- Two of these cross members carry a helicopter's two fuel tanks, one tank on each side of the body. Six a year.
- Datum: the body's centre line, distances outward to both sides.
- Support: two upright aluminium plates, 4 mm thick, with inner faces at 130 mm. They may be cut to suit.
- Each tank weighs 25 kg with its 30 litres of petrol. It rests on both members, with 64% of its weight on one of them, through rubber pads, 75 mm long and 25 mm wide, centred at 243 mm. Its weight acts at about 300 mm, so it bears on the pads' outer ends. Bolts higher up only keep it upright.
- A thin drip tray lies between pads and member, held by an M5 screw at 165 mm on each side.
- Landing shocks triple the weight.
- Petrol drips and rain.

Each end is a short cantilever. The more heavily loaded member carries 16 kg of each tank, so a hard landing puts 471 N on the pad's outer end at 280 mm. From the plate's outer face at 134 mm that is 69 Nm.

I run one square tube straight through both plates. With both tanks full the two moments balance inside the tube, and the plates carry little but weight. Two separate brackets would bend the plates.

A 25 x 25 x 2 mm tube in 6061-T6 has a section modulus of about 1,270 mm³, so the stress is 54 MPa. It is as wide as the pads. At 570 mm long it ends at 285 mm, just past them.

It is sawn to length and anodised. The only holes are 5.5 mm, drilled through top and bottom at 165 mm, so the tray's screw clamps right through and takes a nut below.

The model, in CadQuery:

```python
"""Tank cradle."""

import cadquery as cq

SIDES = (1, -1)
CLEAR = {3: 3.4, 4: 4.5, 5: 5.5, 6: 6.6, 8: 9, 10: 11}
CRADLE = (25, 2, 2)
CRADLE_L = 570
CRADLE_SCREW = 165


size, wall, corner = CRADLE
cradle = (
    cq.Workplane("XY")
    .box(CRADLE_L, size, size)
    .edges("|X")
    .fillet(corner)
    .faces(">X")
    .workplane(origin=(0, 0, 0))
    .rect(size - 2 * wall, size - 2 * wall)
    .cutThruAll()
    .copyWorkplane(cq.Workplane("XY", origin=(0, 0, size / 2)))
    .pushPoints([(s * CRADLE_SCREW, 0) for s in SIDES])
    .hole(CLEAR[5])
)

result = cradle
```
